- Job: six of these carry a scrubber's upper shelf, with its water tanks, above the welded steel chassis.
- Below: the flat top of an 8 mm steel plate, the datum. Above: the underside of a steel cross beam 40 mm wide, at 301 mm. Both joints are permanent.
- At the two rear posts, a removable 5 mm panel lies against the rear face. It is held by M6 screws on the post's centreline, at 34 and 234 mm. Nobody can reach behind that face once the frame is built.
- Load: about 1.5 kN of tanks and water shared by the six, and a 500 N pull on the machine's handle, taken as a sideways push at the top of one pair.
- Damp surroundings, with detergent.
- 1,200 a year; one part number is preferred.

This is a short column with light loads, so standard box section sawn to length does it. S235 welds readily to the plate and the beam, and is powder coated with the frame.

The section is 40 × 40 × 3 mm, as wide as the beam above, so the faces line up for welding. The sideways pull governs: 250 N per post over half the height is 38 N·m, and gives about 8 MPa. The length is 301 mm, with square ends.

The panel's screws need threads that can be set from outside. Two 9 mm holes in one wall, at 34 and 234 mm, take M6 blind rivet nuts. All six posts get these holes, though only the rear pair uses them. That keeps one part and rules out mixing them up at the welding jig.

The part in build123d (millimetres):

```python
"""Post."""

from typing import NamedTuple
from build123d import *

SEAM = 700
WALL = 5
CHASSIS_Z, PLATE_T = 340, 8
CHASSIS_TOP = CHASSIS_Z + PLATE_T
PORTAL_X = (-275, 158, 800)
POST_Y = (175, 300, 300)
POST_SECTION = (40, 40, 3)
SHELF_T = 6
SHELF_TOP = SEAM - WALL
SHELF_Z = SHELF_TOP - SHELF_T
BEAM_Z = SHELF_Z - POST_SECTION[1]
POST_L = BEAM_Z - CHASSIS_TOP
FLUSH_NUT = {4: (6, 11), 6: (9, 15)}  # rivet nuts with a reduced head: hole, length
BUTTON = "ISO7380"
UP = (0, 0, 1)
AFT = (-1, 0, 0)
ON_BASE = (Align.CENTER, Align.CENTER, Align.MIN)


class Screws(NamedTuple):
    """A set of like screws; each place is the seat of a head, with the shank along its -z."""

    kind: str
    d: float
    length: float
    places: list

    def at(self, *frames):
        return self._replace(places=[frame * place for frame in frames for place in self.places])

    def within(self, frame):
        return self.at(frame.inverse())

    def under(self, grip):
        return [place * Pos(0, 0, -grip) for place in self.places]


def facing(point, way, x_dir=None):
    """A place whose z looks that way, with its x level."""
    return Plane(point, x_dir=x_dir or Vector(UP).cross(Vector(way)), z_dir=way).location


def above(z, points):
    return [Pos(x, y, z) for x, y in points]


def grid(xs, ys):
    return [(x, y) for x in xs for y in ys]


def pair(size):
    return (-size, size)


BULKHEAD_AT, BULKHEAD_T = facing((PORTAL_X[0] - POST_SECTION[0] / 2, 0, 482), AFT), 5
BULKHEAD_SCREWS = Screws(BUTTON, 6, 20, above(BULKHEAD_T, grid(pair(POST_Y[0]), pair(100))))


def holes(places, d, depth, over=0):
    """Round holes from over each place down its -z."""
    with Locations(*[place * Pos(0, 0, -depth) for place in places]):
        Cylinder(d / 2, depth + over, align=ON_BASE, mode=Mode.SUBTRACT)


def nut_holes(d, places, home=Location()):
    hole, length = FLUSH_NUT[d]
    holes([home * place for place in places], hole, length + 1, 2)


def rounded(length, width, radius, x=0, y=0):
    with BuildSketch() as outline:
        with Locations((x, y)):
            RectangleRounded(length, width, radius)
    return outline.sketch


def pad(sketch, z0, z1, at=Location(), mode=Mode.ADD):
    extrude(at * Pos(0, 0, z0) * sketch, z1 - z0, dir=Plane(at).z_dir, mode=mode)


def pocket(sketch, z0, z1, at=Location()):
    pad(sketch, z0, z1, at, Mode.SUBTRACT)


def box_tube(section, length):
    w, h, wall = section
    pad(rounded(w, h, 2 * wall), 0, length)
    pocket(rounded(w - 2 * wall, h - 2 * wall, wall), 0, length)


with BuildPart() as post:
    box_tube(POST_SECTION, POST_L)
    nut_holes(6, BULKHEAD_SCREWS.at(BULKHEAD_AT).under(BULKHEAD_T), Pos(PORTAL_X[0], POST_Y[0], CHASSIS_TOP).inverse())

result = post.part
```
